Design the foot block of a robot's vertical axis. It guides the screw's lower end and stops the slider if it overruns. 300 a year.

Datum: frame's back (z), frame's middle (y), frame's lower end (x, upward).

- Frame: floor z 8 with a locating shoulder at y 32.5, 2 high; side walls inside ±46.5. M5 screws come through the floor at y −39, 8 and 22, x 7.
- Bearing: 10 × 26 × 8 at y −14, z 36; its outer ring must slide.
- Buffers: M4 studs, 6 long, at y 14 and 32, z 46, seated at x 14. Load 1,110 N together.
- A grease nipple, under 6 across, travels at y 25, z 28. It is 3.8 from the buffers' seat when the slider touches them; they may then give 7.8.
- Cover: underside z 63.5; M4 at y ±18.5, x 8.
- Foot cap: M3 at y −37, z 30 and y 30, z 40.

Only 14 mm lie between the buffers' seat and the frame's end, so the block is a thick plate of 6061-T6, milled to outline and bored through at 26.02 for the sliding ring.

It stands on the frame's floor, with one edge against the shoulder to set the bearing's line. Above the shoulder that side widens to 44.8 like the other, clear of the side walls, and the upper corners slope under the cover.

The nipple would strike the block after 3.8 mm of the buffers' 7.8. A blind hole, 8 in diameter and 5 deep, lets it in, so the buffers keep their full travel.

The buffers push 38 mm above the floor: 1,110 × 38 = 42 N m. The screws stand 7 mm from the tipping edge, so they share 6 kN. The two near the buffers take most of it, up to about 4 kN on one, which is over half of an M5's tightening force. This short foot is the block's tightest point.

CAD program (CadQuery, mm):

```python
"""Z tail block, the brief's foot block.

Here x runs down from the frame's upper end: the brief's x is 518 less this one. y and z are the brief's.
"""

import cadquery as cq

PX, NX, UP, DOWN = (1, 0, 0), (-1, 0, 0), (0, 0, 1), (0, 0, -1)
PITCH = {3: 0.5, 4: 0.7, 5: 0.8}
LEAD_IN = 0.5
BUMPER_STUD = 6
NIPPLE_ROOM = (8, 5)
TAIL_BEARING_D = 26
RAIL_W, RAIL_PORT = 15, 20
COVER_T, END_SCREW = 2.5, 8
LONG_BUMPER_L = 18

LENGTH, STROKE, HOME, CROWN = 518, 350, 81, 66
RAIL_Y, SEAT, FLOOR = 25, 8, 8
AXIS = (-14, 36)
SLIDER_L = 110
BUMPER_AT = ((14, 46), (32, 46))
COVER_SCREW_Y = 18.5
TAIL_FACE = HOME + STROKE + SLIDER_L / 2 + LONG_BUMPER_L
UNDER = CROWN - COVER_T
DATUM = RAIL_Y + RAIL_W / 2  # the frame's shoulder: rail, bearing block and tail block all lie against it
Z_BLOCK_SCREWS = (-39, 8, 22)
# (y, z, corner radius)
Z_BLOCK = [(-44.8, FLOOR, 2), (DATUM, FLOOR, 0.5), (DATUM, 16, 8.5), (44.8, 23, 2), (44.8, 52, 2), (29, UNDER, 2), (-29, UNDER, 2), (-44.8, 52, 2)]
Z_FOOT_SCREWS = ((-37, 30), (30, 40))


def holes(points, way, steps):
    """Cutters that go in along way; steps: (diameter, depth) down the hole's wall."""
    cutter = (
        cq.Workplane("XZ")
        .polyline([(0, 0)] + [(d / 2, depth) for d, depth in steps])
        .close()
        .revolve(360, (0, 0), (0, 1))
        .val()
    )
    return cq.Compound.makeCompound(
        [cutter.moved(cq.Location(cq.Plane(origin=p, normal=way))) for p in points]
    )


def drill_point(d, depth):
    return [(d, depth), (0, depth + 0.3 * d)]


def tapped(points, way, size, depth):
    core = round((size - PITCH[size]) * 20) / 20
    return holes(points, way, [(size, 0), (size, depth), (core, depth), *drill_point(core, depth + 3 * PITCH[size])])


block = (
    cq.Workplane("YZ", origin=(TAIL_FACE, 0, 0))
    .polyline([(y, z) for y, z, r in Z_BLOCK])
    .close()
    .extrude(LENGTH - TAIL_FACE)
)
middle = (TAIL_FACE + LENGTH) / 2
for y, z, r in Z_BLOCK:
    block = block.edges("|X").edges(cq.selectors.NearestToPointSelector((middle, y, z))).fillet(r)

seat = TAIL_BEARING_D + 0.02  # the outer ring floats
block = (
    block.copyWorkplane(cq.Workplane("YZ", origin=(LENGTH, 0, 0)))
    .pushPoints([AXIS])
    .cskHole(seat, seat + 2 * LEAD_IN, 90)
)

block = block.cut(tapped([(TAIL_FACE, y, z) for y, z in BUMPER_AT], PX, 4, BUMPER_STUD + 1.5))

# The screws that hold the tail block in the frame, and those of the cover
block = block.cut(tapped([(middle, y, FLOOR) for y in Z_BLOCK_SCREWS], UP, 5, 10.5))
block = block.cut(tapped([(LENGTH - END_SCREW, y, UNDER) for y in (-COVER_SCREW_Y, COVER_SCREW_Y)], DOWN, 4, 7))

block = block.cut(tapped([(LENGTH, y, z) for y, z in Z_FOOT_SCREWS], NX, 3, 6))

# So that a guide block's nipple takes nothing from the buffers' travel
d, depth = NIPPLE_ROOM
block = block.cut(holes([(TAIL_FACE, RAIL_Y, SEAT + RAIL_PORT)], PX, [(d, 0), *drill_point(d, depth)]))

result = block
```
